The top plate of a robot's deck carries two bolted lids and an 80 kg payload (785 N), and lets three things lift straight out from below. From the robot's centre (x right, y forward) these are a tray 348 mm wide at y -356 to -178, a battery 300 × 130 mm at y 53 whose straps are 351 mm wide, and a tray 348 mm wide at y 152 to 356. A sloping aluminium border will be welded round it, with its inner edge at x ±206, y ±402 and 21 mm corners; ribs at y -140, -48 and 136 support it. The lids' M5 screws come at x ±193 for y -383, -160, -30, 175 and 383, at ±138 for y -30, and at ±104 for y 383. It lives outdoors, and 100 a year are wanted.

The openings take most of the area, so the plate is really a ladder of rails and bars. I cut it in one piece from 3 mm 5052 aluminium, which welds to the border and needs no joints of its own.

- **Windows:** all 356 mm wide. They run from y -380 to -174, -18 to 124 and 148 to 366. That leaves at least 4 mm round the trays and 6 mm before and behind the battery.
- **Bars:** the 156 mm wide one lies on two ribs, the 24 mm one on the third, so most of the payload goes down into the ribs and not into the rails.
- **Side rails:** 27.3 mm wide, room for a lid's seal and the screws.
- **Outline:** 410.6 × 802.6 mm, 0.7 mm short of the border all round for the weld.
- **Lid screws:** fourteen 6.4 mm holes for pressed-in M5 nuts.

Hands reach through the windows, so the edges need a 0.3 mm chamfer on both faces. The program draws them square, so the drawing must call for the chamfer, to be made after cutting.

CAD program (build123d, mm):

```python
"""Deck frame."""

from build123d import *

PLATE = 3
CLINCH = {3: (4.2, 6.3, 1.5), 4: (5.4, 7.9, 2), 5: (6.4, 8.7, 2), 6: (8.7, 11, 4)}  # hole, body, height
DECK_X, DECK_Y, DECK_R = 260, 456, 75
BORDER = 54
FRAME_INSET, WINDOW_X = BORDER + 0.7, 178
WINDOW_YS = [(-380, -174), (-18, 124), (148, 366)]  # over the rear tray, the pack and the front tray
REAR_LID_SCREWS = [(s * 193, y) for y in (-383, -160) for s in (-1, 1)]
FRONT_LID_SCREWS = [(s * x, y) for x, y in ((193, -30), (138, -30), (193, 175), (193, 383), (104, 383)) for s in (-1, 1)]


def deck_windows():
    """The openings through which both trays and the pack lift straight out."""
    with BuildSketch() as windows:
        for a, b in WINDOW_YS:
            with Locations((0, (a + b) / 2)):
                RectangleRounded(2 * WINDOW_X, b - a, 8)
    return windows.sketch


with BuildPart() as frame:
    with BuildSketch():
        RectangleRounded(2 * (DECK_X - FRAME_INSET), 2 * (DECK_Y - FRAME_INSET), DECK_R - FRAME_INSET)
        with Locations(*REAR_LID_SCREWS, *FRONT_LID_SCREWS):
            Circle(CLINCH[5][0] / 2, mode=Mode.SUBTRACT)
    extrude(amount=PLATE)
    extrude(deck_windows(), PLATE, mode=Mode.SUBTRACT)

result = frame.part
```
